- Covers six miniature breakers whose levers must be worked with the door shut, in a dusty room.
- Datum: lower left corner of the 400 × 400 mm field; x right, y back from the door face, z up. Neighbouring doors begin 4 mm outside.
- The breakers stand in two rows, centred at x 200, z 120 and 280. Each row's nose is 213.4 mm wide and 45 mm high, and reaches y −6.
- Hinge axis x 388.5, y 7.5: 5 mm pin above, 4 mm below. The door swings out over the noses, and is earthed through the pins.
- Locks, 22 mm, at x 65, z 65 and 335.
- Restraint rope, 3 mm, at x 325, y 11.
- Frame face at y 25, with 8 mm foam to be squeezed by a quarter.
- 40 are needed a year.

Each row of breakers gets one window, 217 × 48 mm. That leaves 1.8 mm at each end and 1.5 mm above and below.

The play has to cover the swing. The window's far edge is 297 mm from the hinge axis and must come 8 mm forward to pass the noses. This draws it toward the hinge by 8² / (2 × 297) + 5.6 × 8 / 297 = 0.26 mm, well within 1.8 mm. The price of the open gaps is that dust can enter round the breakers.

The door is laser-cut from 1.9 mm steel, folded and powder coated, as 40 a year justify no punch. Its pivot holes stay bare, because it has no wiring and is earthed by its pins.

Flanges 19 mm deep stiffen the face, which the windows weaken. They stop 6 mm from the frame, so the foam is squeezed by 25%.

The part in OpenSCAD (millimetres):

```openscad
// Short MCB door.

$fn = 96;

SHEET = 1.9;  // carcass, doors, covers, mounting plates, and the partitions that carry terminals
CORNER_GAP = 0.2;  // between the flanges of a pan; the weld that closes it is not drawn
GAP = 8;
PAN = 19;
PIVOT = 7.5;  // from the door's face and edge
PIVOT_X = GAP / 2 + PIVOT;
PIN_HOLE = 5.3;
DOG_HOLE = 4.3;
STAY_HOLE = 3.5;
STAY_Y = 11;
STAY_X = 75;  // from the hinge edge, where its loop hangs clear of the devices
LOCK_INSET = 65;
LOCK_FLATS = 20.2;  // of the lock's 22.5 hole
DEVICE_HOLE = 22.5;
POLE = 17.8;
MCB_WINDOW = 48;  // the 46 of a fixed cover, and 2 for the play of a door on its pivots
MCB = 4 * POLE;
count = 3;  // breakers in a row
rows = [120, 280];  // heights of the rows in their door

// The opening; the door is hinged on the right
wide = 400;
high = 400;

eps = 0.01;

// Upright rectangle with its two lower corners rounded
module trough(u0, u1, v0, v1, radius) {
    hull() {
        for (u = [u0 + radius, u1 - radius])
            translate([u, v0 + radius]) circle(radius);
        translate([u0, v1 - 1]) square([u1 - u0, 1]);
    }
}

// Section of a sheet on y = 0 with both ends folded back
module folded(u0, u1, deep, radius) {
    difference() {
        trough(u0, u1, 0, deep, radius + SHEET);
        trough(u0 + SHEET, u1 - SHEET, SHEET, deep + eps, radius);
    }
}

// A sheet on y = 0 with four flanges folded back
module pan(x0, x1, z0, z1, deep, radius) {
    bend = radius + SHEET;
    end = SHEET + CORNER_GAP;
    translate([0, 0, z0 + bend])
        linear_extrude(z1 - z0 - 2 * bend) folded(x0, x1, deep, radius);
    translate([x1 - bend, 0, 0]) rotate([0, -90, 0])
        linear_extrude(x1 - x0 - 2 * bend) folded(z0, z1, deep, radius);
    // the flanges close up at the corners
    for (x = [x0, x1 - SHEET])
        translate([x, bend, z0 + end]) cube([SHEET, deep - bend, z1 - z0 - 2 * end]);
    for (z = [z0, z1 - SHEET])
        translate([x0 + end, bend, z]) cube([x1 - x0 - 2 * end, deep - bend, SHEET]);
}

// The pan of a door or cover for an opening of that size
module leaf(wide, high, radius = SHEET) {
    pan(GAP / 2, wide - GAP / 2, GAP / 2, high - GAP / 2, PAN, radius);
}

// Circle with two upright flats, which keep a lock from turning in its door
module flatted(diameter, across) {
    intersection() {
        circle(d = diameter);
        square([across, diameter], center = true);
    }
}

// Cutter through the face, from an outline in (x, z)
module face_cut() {
    translate([0, SHEET + eps, 0]) rotate([90, 0, 0])
        linear_extrude(SHEET + 2 * eps) children();
}

difference() {
    leaf(wide, high);

    // drilled after folding
    translate([wide - PIVOT_X, PIVOT, high / 2]) cylinder(d = PIN_HOLE, h = high / 2);
    translate([wide - PIVOT_X, PIVOT, 0]) cylinder(d = DOG_HOLE, h = high / 2);

    translate([wide - STAY_X, STAY_Y, high - GAP / 2 - SHEET - eps])
        cylinder(d = STAY_HOLE, h = SHEET + 2 * eps);

    face_cut() {
        for (z = [LOCK_INSET, high - LOCK_INSET])
            translate([LOCK_INSET, z]) flatted(DEVICE_HOLE, LOCK_FLATS);
        for (z = rows)
            translate([wide / 2, z]) square([round(count * MCB) + 3, MCB_WINDOW], center = true);
    }
}
```
